Please design the rotating cap of a drone's outrunner motor, which joins the magnets, the shaft and the propeller. Heights are along the rotor's axis, from the arm tube's centre.

- Magnet ring: bore 146 mm, outside 151, top at 88; bonded to the cap.
- Shaft: 20 mm, top at 96.5, with an M8 thread. A screw with a 24 x 2 mm washer must clamp the cap down on the upper bearing's inner ring, 27 mm across, top at 79.2.
- Fixed bearing housing: reaches 82.7, 49 mm across, with a 36.6 mm hole round the shaft.
- Fixed windings: reach 84, at radius 55 to 65.
- Propeller hub: flat seat at 104, four M5 screws at (±17, ±15), and a 20 mm hole in the middle, which takes the head of the shaft's screw (up to 107).

It passes 500 N of thrust and 43 N m at up to 2,400 rpm, in rain and spray. The windings need a through flow of air. Quantity: 8,000 a year.

Light weight, many openings and 8,000 a year point to a die casting in A380. Only the sleeve, the legs and the rim are turned.

A sleeve bored to 20.02 mm slides over the shaft and stands on the bearing's inner ring. Its top is at 97, 0.5 mm above the shaft's end, so the washer presses on the sleeve and not on the shaft. At 26.6 mm across its foot, it clears the housing's hole by more than 4.5 mm all round.

The disc is 4.5 mm thick, with its underside 11.5 mm above the windings. Fourteen legs reach 6 mm into the magnet ring and centre it, while a shoulder rests on its top. Air passes through the vents between the legs and through seven windows in the disc.

The hub's screws stand 22.7 mm from the axis, so peak torque gives 43 / (4 x 0.0227) = 474 N at each. Posts under the boss give them 11 mm of thread.

CAD program (build123d, mm):

```python
"""Motor bell."""

from collections import namedtuple
from functools import cache
from math import radians, tan
from build123d import *

Bore = namedtuple("Bore", "at along d depth kind", defaults=["plain"])
DOWN = (0, 0, -1)
SIDES = (1, -1)
PITCH = {3: 0.5, 4: 0.7, 5: 0.8, 6: 1, 8: 1.25, 10: 1.5}
CORE_DRAFT = 3
CUT = Mode.SUBTRACT
ALONG_X = Plane.YZ  # sketch in (y, z), height along +x
BEARING = (20, 42, 12)
BEARING_TOP = 79.2
BELL_D, BELL_SPIGOT, BELL_Z, BELL_TOP, BELL_BOSS, BELL_SLOTS = 151, 146, (46, 88), 100, 104, 14
HUB_SCREWS = [(a * 17, b * 15) for a in SIDES for b in SIDES]


def slope(angle):
    return tan(radians(angle))


def inset(corners, by):
    """The outline with every side moved inward."""
    ring = list(zip(corners[-1:] + corners[:-1], corners, corners[1:] + corners[:1]))
    hand = 1 if sum(b[0] * c[1] - c[0] * b[1] for _, b, c in ring) > 0 else -1
    moved = []
    for a, b, c in ring:
        before, after = (Vector(b) - Vector(a)).normalized(), (Vector(c) - Vector(b)).normalized()
        step = Vector(0, 0, hand).cross(before + after) * (by / (1 + before.dot(after)))
        moved.append((b[0] + step.X, b[1] + step.Y))
    return moved


def contour(corners, z=0, radius=0):
    wire = Wire.make_polygon([(x, y, z) for x, y in corners])
    return Face(wire).fillet_2d(radius, wire.vertices()).outer_wire() if radius else wire


def prism(corners, z0, z1, draft=0, radius=0, on=Plane.XY, lean=(0, 0)):
    """The outline extruded from z0 to z1. It narrows by the draft on the way, and leans by so much in x and y for each mm."""
    if not draft and lean == (0, 0):
        return on * Solid.extrude(Face(contour(corners, z0, radius)), (0, 0, z1 - z0))
    less = abs(z1 - z0) * slope(draft)
    far = [(x + lean[0] * (z1 - z0), y + lean[1] * (z1 - z0)) for x, y in inset(corners, less)]
    return on * Solid.make_loft([contour(corners, z0, radius), contour(far, z1, radius and max(radius - less, 0.3))], ruled=True)


def post(at, d, z0, z1, draft=0, on=Plane.XY):
    """A round boss or core pin, d across at z0."""
    base, high = Plane((at[0], at[1], z0), x_dir=(1, 0, 0), z_dir=(0, 0, z1 - z0)), abs(z1 - z0)
    return on * (Solid.make_cone(d / 2, d / 2 - high * slope(draft), high, base) if draft else Solid.make_cylinder(d / 2, high, base))


def turned(profile, on=Plane.XY):
    """The outline (radius, height) revolved."""
    return on * Solid.revolve(Face(Wire.make_polygon([(r, 0, z) for r, z in profile])), 360, Axis.Z)


def drill(holes):
    cores = [hole._replace(d=hole.d - PITCH[hole.d], depth=hole.depth + 4 * PITCH[hole.d]) for hole in holes if hole.kind == "blind"]
    if holes:
        add([Solid.make_cylinder(hole.d / 2, hole.depth, Plane(hole.at, z_dir=hole.along)) for hole in [*holes, *cores]], mode=CUT)


SHAFT_TOP = 96.5
BELL_HOLES = [Bore((x, y, BELL_BOSS), DOWN, 5, 12, "tap") for x, y in HUB_SCREWS]
BELL_LEG, BELL_UNDER, BELL_WELL = BELL_Z[1] - 6, 95.5, SHAFT_TOP + 0.5


@cache
def make_motor_bell(as_cast=False):
    """A spoked cap. Its legs stand in the magnet ring and leave the vents between them; the sleeve, its foot, the legs and the rim are turned."""
    r, more, spigot = BELL_D / 2, 0.5 * as_cast, BELL_SPIGOT / 2 - 0.03
    legs = [(spigot + more + 0.2 * as_cast, BELL_Z[1] - more), (spigot + more, BELL_LEG)]
    rim = [(r + more * 0.9, BELL_UNDER - more * 1.35), (r + more / 2, BELL_Z[1] - more)]
    bore = [(BEARING[0] / 2 + 0.01 - more, BEARING_TOP - more), (BEARING[0] / 2 + 0.01 - more - 0.7 * as_cast, BELL_WELL)]
    with BuildPart() as bell:
        add(turned([(12.6, BELL_WELL), (13, BELL_BOSS), (29, BELL_BOSS), (31, BELL_TOP), (r - 3, BELL_TOP), *rim, *legs, (spigot - 2.6, BELL_LEG), (spigot - 3.3, BELL_UNDER),
                    (29, BELL_UNDER), (27.5, BELL_UNDER + 4), (17, BELL_UNDER + 4), (14.5, BELL_UNDER - 3), (13.3, BEARING_TOP - more), *bore]))
        add([post(at, 10.5, BELL_BOSS - 2, BELL_BOSS - 11, CORE_DRAFT) for at in HUB_SCREWS])
        add([post(at, 3.9, BELL_BOSS, BELL_BOSS - 11, 2.5) for at in HUB_SCREWS], mode=CUT)
        step = 360 / BELL_SLOTS
        vent = [(-13, BELL_LEG - 2), (13, BELL_LEG - 2), (12, 92.5), (10, 94.5), (-10, 94.5), (-12, 92.5)]
        add([Rot(0, 0, step * k) * prism(vent, 66, 80, on=ALONG_X) for k in range(BELL_SLOTS)], mode=CUT)
        add([Rot(0, 0, 2 * step * k) * prism([(37, -10), (62, -21), (66, 0), (62, 21), (37, 10)], BELL_UNDER - 0.5, BELL_TOP + 1, -5, radius=3) for k in range(BELL_SLOTS // 2)], mode=CUT)
        drill([] if as_cast else BELL_HOLES)
    return bell.part


result = make_motor_bell()
```
